This closes the rear of a robot's welded frame and carries its rear door. Positions are x from the middle and z from the floor.

It joins the frame walls at x ±105, the floor plate at z 128 to 131, and two deck rails at x ±186, z 347 to 372. Each rail may press down with 300 N. The deck lies at z 372; the covers start at z 98 and, because their rear corners are round, at x ±211 in the plane of this part.

Between the walls a battery drawer 191 wide comes out, and hands reach electronics up to z 350.

The door lies flat on it, hangs by two hooks and lifts 4.5 to unhook. Hooks: 2 thick, at x ±139, bent from the door's sheet so that the bend reaches in to x ±136 where it passes through this part, resting at z 348, 10 high above that, with a 4 nose below. Two M3 screws hold it at x ±178, z 103. Behind the door stand a cup 70 across at x −157, z 305, and nuts 6.3 across at (−110, 351), (−179, 265), (115, 280), (±138, 197), (−175, 185), (124, 185) and (±178, 146). 400 a year.

The drawer and the hands need the whole middle, so the sheet becomes an arch: two legs out to x ±200 and a 15 mm bridge above an opening 202 wide and up to z 357. It stays flat, because the door must lie on it.

Every relief is stretched upward by the 4.5 mm lift, or the door's cup and nuts would catch before the hooks came free. The cup's hole is 72 wide, the nuts' slots 8. The hook windows are 15.5 high: 14 of hook, plus clearance when lifted.

The cup's hole leaves only 7 mm of the right leg outside it, so that rail's load must cross above the hole to the wall. At the hook window 300 N × 48 mm bends a band 32 deep with a gap in it: about 50 MPa in 2 mm sheet. I choose S355 for reserve at these narrow strips. Laser cutting gives all the openings in one pass.

The model, in CadQuery:

```python
"""Rear bulkhead, drawn flat: y is the height above the floor, and the door, here called tail, lies on the face at z = 0."""

import cadquery as cq

SKIRT_Z = 98
DECK_Z = 375
CUP_AT = (-157, 305)
CUP_FLANGE = 70
REAR_SCREWS = ((-110, 351), (-175, 185), (124, 185), (115, 280), (-138, 197), (138, 197), (-179, 265))
PANEL_SCREWS, TAIL_SCREWS = [[(s * 178, z) for s in (1, -1)] for z in (146, 103)]  # only the lower two go into the frame: without them the whole tail unhooks
HOOK_X = 140
HOOK_Z = 348
HOOK_H = 10
HOOK_NOSE = 4
HOOK_PLAY = 0.4
NUT_RELIEF = 8
TAIL_LIFT = HOOK_NOSE + 0.5
WALL_T = 2
DECK_T = 3
FRAME_TOP = DECK_Z - DECK_T
BAY_X = 104  # inner face of the side walls
REAR_BULKHEAD_X = 200
OPENING_X = BAY_X - 3
OPENING_Z = 357
CLINCH = {3: 4.2, 4: 5.4}

half = [(OPENING_X, OPENING_Z), (OPENING_X, SKIRT_Z), (REAR_BULKHEAD_X, SKIRT_Z), (REAR_BULKHEAD_X, FRAME_TOP)]
bulkhead = (
    cq.Workplane("XY")
    .polyline(half + [(-x, y) for x, y in half[::-1]])
    .close()
    .extrude(WALL_T)
    .edges("|Z and >>Y[-2]")
    .fillet(4)
    .edges("|Z and (<Y or >Y)")
    .fillet(2)
)

# room for the tail's cup and nuts as it is lifted
lift = cq.Workplane("XY", origin=(0, TAIL_LIFT / 2, 0))
cup = lift.pushPoints([CUP_AT]).slot2D(TAIL_LIFT + CUP_FLANGE + 2, CUP_FLANGE + 2, 90).extrude(WALL_T)
nuts = lift.pushPoints([*REAR_SCREWS, *PANEL_SCREWS]).slot2D(TAIL_LIFT + NUT_RELIEF, NUT_RELIEF, 90).extrude(WALL_T)

hook_slot_h = HOOK_H + TAIL_LIFT + 1
hooks = (
    cq.Workplane("XY")
    .pushPoints([(s * (HOOK_X - WALL_T), HOOK_Z + hook_slot_h / 2) for s in (1, -1)])
    .rect(2 * (WALL_T + HOOK_PLAY), hook_slot_h)
    .extrude(WALL_T)
)
screws = cq.Workplane("XY").pushPoints(TAIL_SCREWS).circle(CLINCH[3] / 2).extrude(WALL_T)

result = bulkhead.cut(cup).cut(nuts).cut(hooks).cut(screws)
```
